In a robot's head, a ball screw raises a tool shaft that stands beside it. One moving piece has to link the two while the shaft turns freely.

Datum: the shaft's axis, at the shoulder under its bearings.

- Shaft bearings: two angular contact bearings, 35 mm outside, 20 mm high together, standing on the shoulder; their outer rings must be clamped without play
- Screw axis: 78 mm behind the shaft
- Ball nut: 32 mm body pointing up; the top of its flange lies 4 mm below the datum. Four 4.5 mm holes on a 42 mm circle, 30° either side of the fore-and-aft line
- Force between the axes: 432 N at peak
- Room: 109 mm behind the shaft, 27 mm ahead, 66 mm wide
- It travels at 2.3 m/s, so weight counts
- 600 a year

The distance between the two bores matters most, so both are bored in one set-up in a block milled from 6061 flat bar. Aluminium keeps the moving mass down.

The block is 128 x 48 mm and 24 mm thick, 26 mm at the nut. The bearing seat is 35 mm across and 20.5 mm deep: 20 mm for the pair and 0.5 mm for a shim. A 28 mm hole below leaves a ledge under the outer rings. A cover on four M3 threads clamps them from above, and the shim sets the nip.

The worst moment is 432 × 78 = 34 N m. If the bearing seat took all of it, two walls of 6.5 x 24 mm would resist with 1,250 mm³, which gives 27 MPa. 6061-T6 bears many times that.

The nut's body sits in a 32 mm bore, and four M4 threads from below take its flange. The nut enters from below, so the bore has its 0.5 mm lead-in at the lower edge; with one only at the top, the nut would meet a sharp edge. This chamfer is cut from below, along with the M4 threads.

The part in FreeCAD (millimetres):

```python
"""Bridge. The shaft's axis is x = y = 0, and x points ahead; z = 0 is the underside, 4 mm below the brief's datum."""

import math
import FreeCAD as App
import Part
from FreeCAD import Vector

LEAD_IN = 0.5
SHEET = 2
SHIM = 0.5  # DIN 988; its thickness is chosen at assembly, so that the cover nips the outer rings of a bearing pair
SCREW_OFFSET = 78
BRIDGE_BEARING = {"bore": 17, "od": 35, "width": 10}  # ISO 15
BALL_NUT_D = 32
BALL_NUT_PCD = 42
BRIDGE_FRONT, BRIDGE_REAR, BRIDGE_W = 23, -105, 48
BRIDGE_T, BRIDGE_STEP, BRIDGE_LIP = 24, -48, 4
BRIDGE_PCD = 48
C_MOUNT = 25.4
UP = Vector(0, 0, 1)
DOWN = Vector(0, 0, -1)
PITCH = {3: 0.5, 4: 0.7, 5: 0.8, 6: 1, 8: 1.25, 12: 1, 15: 1, 17: 1, 25: 1.5, 26: 1, C_MOUNT: C_MOUNT / 32}


class Holes:
    def __init__(self, kind, d, depth, along, points):
        self.kind = kind
        self.d = d
        self.depth = depth
        self.along = along
        self.points = points


def polar(radius, angle, z=0, x=0):
    return Vector(x + radius * math.cos(math.radians(angle)), radius * math.sin(math.radians(angle)), z)


def circle_of(pcd, count, z, first=None, x=0):
    return [polar(pcd / 2, (180 / count if first is None else first) + 360 * k / count, z, x) for k in range(count)]


BRIDGE_HOLES = {
    "bearing seat": Holes("seat", BRIDGE_BEARING["od"], BRIDGE_T - BRIDGE_LIP + SHIM, DOWN, [Vector(0, 0, BRIDGE_T)]),
    "shaft opening": Holes("opening", 28, BRIDGE_LIP - SHIM, DOWN, [Vector(0, 0, BRIDGE_LIP - SHIM)]),
    "nut seat": Holes("seat", BALL_NUT_D, BRIDGE_T + SHEET, UP, [Vector(-SCREW_OFFSET, 0, 0)]),  # its lead-in is below, where the nut enters
    "cover screws": Holes("tapped", 3, 7, DOWN, circle_of(BRIDGE_PCD, 4, BRIDGE_T)),
    "nut screws": Holes("tapped", 4, 11, UP, [polar(BALL_NUT_PCD / 2, a, 0, -SCREW_OFFSET) for a in (30, 150, 210, 330)]),
}


def drilled_depth(holes):
    """A blind thread or reamed hole is drilled on past its end."""
    return holes.depth + {"tapped": 3 * PITCH.get(holes.d, 0), "reamed": 1.5}.get(holes.kind, 0)


def drilled_size(holes):
    reaming = (0.1 if holes.d < 5 else 0.2) * (holes.kind == "reamed")
    return round(holes.d - (PITCH[holes.d] if "tapped" in holes.kind else reaming), 1)


def drillings(*rows):
    """What these rows of holes take out of a piece."""
    cuts = []
    for holes in rows:
        for point in holes.points:
            cut = Part.makeCylinder(holes.d / 2, holes.depth, point, holes.along)
            if holes.kind in ("tapped", "reamed"):
                cut = cut.fuse(Part.makeCylinder(drilled_size(holes) / 2, drilled_depth(holes), point, holes.along))
            if holes.kind in ("seat", "opening"):
                cut = cut.fuse(Part.makeCone(holes.d / 2 + LEAD_IN, holes.d / 2, LEAD_IN, point, holes.along))
            cuts.append(cut.removeSplitter())
    return cuts


bridge = Part.makeBox(BRIDGE_FRONT - BRIDGE_REAR, BRIDGE_W, BRIDGE_T + SHEET, Vector(BRIDGE_REAR, -BRIDGE_W / 2, 0))
bridge = bridge.makeFillet(4, [e for e in bridge.Edges if e.BoundBox.ZLength > 1])
bridge = bridge.cut(Part.makeBox(SCREW_OFFSET, BRIDGE_W, SHEET, Vector(BRIDGE_STEP, -BRIDGE_W / 2, BRIDGE_T)))
for cut in drillings(*BRIDGE_HOLES.values()):
    bridge = bridge.cut(cut)

result = bridge.removeSplitter()
Part.show(result)
```
